Robot users connect their gripper's air and signals at the elbow, and this part holds those connections. It closes an opening 52 mm wide and 18 mm high, with 8 mm corners, in a flat pad of 62 x 42 mm. Four M3 threads surround the opening's centre, at ±25 mm across and ±16 mm up and down; a flat gasket lies between.

It must carry one 8-pole signal socket and two air fittings for 6 mm tube. Each has an M12 x 1 thread reaching 10 mm inward from the outer face and a hexagon of 14 mm across flats outside. Plugs and tubes are pushed in and pulled off by hand, with up to about 100 N. The joint must keep out dust and splashes to IP54. 1,000 are made a year.

All three fittings have the same thread, so they can screw straight into the plate without nuts behind it, where there is no room for a spanner. That decides the thickness: 4 mm gives four turns of M12 x 1, and in steel this easily stands a 100 N pull.

The fittings sit in one row, with the signal socket in the centre and an air line 18 mm to each side. Their hexagons measure 16.2 mm over the corners, so neighbours clear each other by about 1.8 mm however they end up turned. The outer threads reach 24 mm from the centre, inside the opening's 26 mm.

The outline repeats the pad, 62 x 42 mm with 3 mm corners, so that the gasket is covered fully. The blank and its four 3.4 mm screw holes are laser cut; the three ports are then drilled and tapped in a jig. Zinc plating is thin enough to leave the threads usable.

CAD program (CadQuery, mm):

```python
"""User plate. The opening's centre lies at x = -35, y = 123; the face on the gasket is z = 0, and the outer face z = 4."""

import cadquery as cq

CLEARANCE = {3: 3.4, 4: 4.5, 5: 5.5, 6: 6.6, 8: 9, 10: 11, 12: 13.5}
PANEL_THICKNESS = 4

USER_SCREWS = [(u, v) for u in (-60, -10) for v in (107, 139)]
USER_SOCKET = (-35, 123)
USER_AIR = [(-53, 123), (-17, 123)]

plate = (
    cq.Workplane("XY")
    .center(*USER_SOCKET)
    .rect(62, 42)
    .extrude(PANEL_THICKNESS)
    .edges("|Z")
    .fillet(3)
)
plate = (
    plate.faces(">Z")
    .workplane(origin=(0, 0, 0))
    .pushPoints(USER_SCREWS)
    .hole(CLEARANCE[3])
)

# ports
plate = (
    plate.faces(">Z")
    .workplane(origin=(0, 0, 0))
    .pushPoints([USER_SOCKET, *USER_AIR])
    .hole(12)
)

result = plate
```
